Please design the frame that holds a cabinet filter fan in the wall. It goes into a 223 x 223 mm cutout in steel sheet of 1.5 or 2 mm, pushed in from outside without tools.

Count z rearward from the cover's outer face, x and y from the centre.
- Cover: rests on your front at z = 2, and its rim leaves 246.3 mm square. Four barbs, 12 wide, at x = ±45, reach y = ±109.9 between z = 6.6 and 10.5. Two slots in its lower rim, 16 wide, at x = ±45, drain your pocket.
- Mat: 216 square, 12 thick, its top and bottom edges cut back by 2 mm beyond x = ±72. The cover presses it at z = 11; it should end up 10 thick.
- Seal: a foam ring, 245.6 outside, 3.2 wide, 4 thick. Squeezed by 1.7 it pushes back with 124 N.
- Behind: an adapter with a 2 mm flange, 214 x 220, on four 3.5 x 13 thread-forming screws at x = ±103, y = ±60. It carries a fan of up to 1 kg.

The front gets splashed, and no water may reach the cabinet. Total depth up to 45 mm. We need 30,000 a year.

The frame has to snap into two sheet thicknesses and stay watertight. PC-ABS V0, injection moulded, gives springy catches and a flame rating.

The body is 222.5 mm square. Four catches are cut from its top and bottom walls, 32 mm long and 2 mm thick at the root. Bending in by 3.05 mm strains their roots by about 1%. With the seal's land at z = 3.2, the panel's face lies at 3.2 + 4 - 1.7 = 5.5. The ledges therefore stand at z = 7.0 for 1.5 mm sheet and 7.6 for 2 mm, which has 0.1 to spare and squeezes the seal by 1.6.

The grid's front is at z = 21, which leaves the mat its 10 mm. Its rings are 2 mm thick at a pitch of 13 mm.

The barbs need undercuts inside the pocket, which a straight pull cannot form. They are milled afterwards, z = 6.8 to 10.8, and stop at y = 110. About 1.1 mm of wall remains, so they open no path into the cabinet.

Bosses with 2.8 mm holes, 12 mm deep, take the adapter's screws.

The part in CadQuery (millimetres):

```python
"""Frame."""

import cadquery as cq

WALL, DRAFT = 2, 1  # mouldings
FACE = 250
PRY_SLOT = 16
LATCH_X = 45
BARB_WIDTH = 12
BARB_Z = 6.6
LATCHES = [(-LATCH_X, 0), (LATCH_X, 0)]
BODY = 222.5
COLLAR = 245.6
COLLAR_BACK, FRAME_BACK, SIDE_GROOVE_Z, SIDE_GROOVE_LENGTH = 4.5, 35.5, 33, 206
GASKET_Z, GASKET, GASKET_WIDTH, SQUEEZE = 3.2, 4, 3.2, 1.7
MAT_THICK = 12
MAT_Z = 10
THROAT_W, THROAT_H, GRID_Z, GRID_DEPTH, GRID_RINGS = 190, 184, 21, 7, range(6, 111, 13)
WING_ROOT, WING_KNEE, WING_TIP, WING_NOSE, WING_END = 75, 86, 107, 12, 32  # panel catches
SHEETS, LEDGE_REACH = (1.5, 2.1), (2, 3.3)  # one ledge for sheet of 1.2 to 1.8, one for 1.9 to 2.5
SCREW_MARKS = 231, 231, 2, 2  # blind marks, to be drilled through only for other sheets and for transport
MOUTH, STEP, KEY_Y = 1.5, 2.7, 107.5  # lead-in, step behind the catches, and the rib under the mat
NOTCH_Z, NOTCH_WIDTH, NOTCH_D, NOTCH_RUN, NOTCH_Y = BARB_Z + 0.2, 4, 25, BARB_WIDTH + 2, 110  # blind notches for the barbs
ADAPTER_SCREWS = 206, 120, 2, 2
FLOOR_Z = FRAME_BACK - WALL
LEDGES = [GASKET_Z + GASKET - SQUEEZE + sheet for sheet in SHEETS]


def rearward(z):
    return cq.Workplane("XY", origin=(0, 0, z))


def forward(z):
    """A workplane that extrudes against the air flow."""
    return cq.Workplane(cq.Plane((0, 0, z), xDir=(-1, 0, 0), normal=(0, 0, -1)))


def rounded(width, height, radius):
    return cq.Sketch().rect(width, height).vertices().fillet(radius)


def turned(*profile):
    """The solid of revolution of an outline of corners (r, z)."""
    return cq.Workplane("XZ").polyline(profile).close().revolve(360, (0, 0, 0), (0, 1, 0))


def half_turn(body):
    return body.rotate((0, 0, 0), (0, 0, 1), 180)


def frame_pocket():
    """The room for slats and mat; the walls step in behind the panel catches, so that no air bypasses the mat."""
    inside = BODY - 2 * WALL
    arms = (2 * (WING_ROOT - WALL), inside), (inside, inside - 2 * STEP)
    outline = cq.Sketch().rect(*arms[0]).rect(*arms[1]).clean().vertices().fillet(1.2)
    pocket = rearward(WALL).placeSketch(outline).extrude(FLOOR_Z - WALL, taper=DRAFT)
    pocket = pocket.faces(">Z").edges().fillet(0.6)
    for width, height in arms:  # lead-in
        pocket = pocket.union(
            rearward(WALL).rect(width + 2 * MOUTH, height + 2 * MOUTH).extrude(2 * MOUTH, taper=45)
        )
    # ramps for the barbs; the lower ones lead to the drains
    ramps = rearward(WALL).pushPoints(LATCHES).rect(PRY_SLOT + 4, inside + 4.5).extrude(NOTCH_Z - WALL, taper=30)
    # a rib keeps the mat off the wet floor
    rib = forward(FLOOR_Z).center(0, -KEY_Y + 0.5 - 5 / 2).rect(3.2, 5).extrude(FLOOR_Z - WALL, taper=DRAFT)
    return pocket.union(ramps).cut(rib)


def frame_throat():
    return (
        forward(FRAME_BACK)
        .placeSketch(rounded(THROAT_W, THROAT_H, 10))
        .extrude(FRAME_BACK - GRID_Z, taper=DRAFT)
    )


def frame_wings():
    """The catches of one side; each flares from its knee; its slanted back is a ramp of 15 degrees, its front has square ledges."""
    side = BODY / 2
    wing = (
        rearward(COLLAR_BACK)
        .polyline([
            (WING_ROOT - 1.5, side - WALL), (WING_KNEE, side - WALL), (WING_TIP, side - 0.1),
            (WING_TIP, side + LEDGE_REACH[-1]), (WING_KNEE, side), (WING_ROOT - 1.5, side),
        ])
        .close()
        .extrude(WING_END - COLLAR_BACK, taper=DRAFT)
    )
    wing = wing.intersect(
        cq.Workplane("XZ")
        .polyline([(WING_ROOT - 2, LEDGES[0]), (WING_TIP, LEDGES[0]), (WING_TIP, WING_NOSE), (WING_ROOT - 2, WING_END)])
        .close()
        .extrude(-FACE)
    )
    for reach, z in zip(LEDGE_REACH, LEDGES[1:]):
        wing = wing.cut(
            rearward(z)
            .polyline([(WING_KNEE, side), (WING_TIP, side + reach), (WING_TIP, FACE)])
            .close()
            .extrude(-z)
        )
    return wing.mirror("YZ", union=True)


def frame_grid():
    spoke = (
        cq.Workplane("YZ", origin=(GRID_RINGS[0], 0, 0))
        .polyline([(-1, GRID_Z), (1, GRID_Z), (0.8, GRID_Z + GRID_DEPTH), (-0.8, GRID_Z + GRID_DEPTH)])
        .close()
        .extrude(FACE / 2)
    )
    grid = spoke
    for i in range(1, 8):
        grid = grid.union(spoke.rotate((0, 0, 0), (0, 0, 1), 45 * i))
    for r in GRID_RINGS:
        grid = grid.union(
            turned((r - 1, GRID_Z), (r + 1, GRID_Z), (r + 0.8, GRID_Z + GRID_DEPTH), (r - 0.8, GRID_Z + GRID_DEPTH))
        )
    return grid.intersect(
        rearward(GRID_Z).placeSketch(rounded(THROAT_W + WALL, THROAT_H + WALL, 11)).extrude(GRID_DEPTH)
    )


def frame_moulding():
    side = BODY / 2
    frame = forward(GASKET_Z).placeSketch(rounded(COLLAR, COLLAR, 1.5)).extrude(GASKET_Z - WALL, taper=DRAFT)
    frame = frame.union(  # the gasket lies round this step
        rearward(GASKET_Z)
        .placeSketch(rounded(COLLAR - 2 * GASKET_WIDTH, COLLAR - 2 * GASKET_WIDTH, 1.5))
        .extrude(COLLAR_BACK - GASKET_Z, taper=5)
    )
    frame = frame.cut(rearward(WALL).rarray(*SCREW_MARKS).circle(3.4).extrude(1.5, taper=45))
    frame = frame.union(
        rearward(COLLAR_BACK).placeSketch(rounded(BODY, BODY, 1.5)).extrude(FRAME_BACK - COLLAR_BACK, taper=DRAFT)
    )
    frame = frame.cut(  # room for the catches to bend into
        forward(FRAME_BACK)
        .rarray(WING_ROOT + WING_TIP + 1.5, BODY, 2, 2)
        .rect(WING_TIP - WING_ROOT + 2.5, 2 * STEP + 2.7)
        .extrude(FRAME_BACK - COLLAR_BACK, taper=DRAFT)
    )
    side_groove = (  # a groove down each side
        cq.Workplane("ZY", origin=(side, 0, SIDE_GROOVE_Z))
        .rect(1.8, SIDE_GROOVE_LENGTH)
        .extrude(1.3, taper=5)
    )
    frame = frame.cut(side_groove).cut(half_turn(side_groove))
    frame = frame.cut(frame_pocket())
    frame = frame.union(  # the rim that the mat seals on, and the screws' bosses
        forward(FLOOR_Z)
        .placeSketch(rounded(THROAT_W + 2 * WALL, THROAT_H + 2 * WALL, 12))
        .extrude(FLOOR_Z - GRID_Z, taper=DRAFT)
    )
    frame = frame.union(
        forward(FLOOR_Z).rarray(*ADAPTER_SCREWS).circle(3.7).extrude(FLOOR_Z - MAT_Z - MAT_THICK, taper=DRAFT)
    )
    frame = frame.cut(frame_throat())
    frame = frame.cut(forward(FRAME_BACK).rarray(*ADAPTER_SCREWS).circle(1.4).extrude(12))
    wings = frame_wings()
    return frame.union(frame_grid()).union(wings).union(half_turn(wings))


# blind, so that the wet side has no way into the cabinet; milled in place of lifters
notches = (
    rearward(NOTCH_Z)
    .rarray(2 * LATCH_X, 2 * NOTCH_Y - NOTCH_D, 2, 2)
    .slot2D(NOTCH_RUN + NOTCH_D, NOTCH_D)
    .extrude(NOTCH_WIDTH)
)

result = frame_moulding().cut(notches)
```
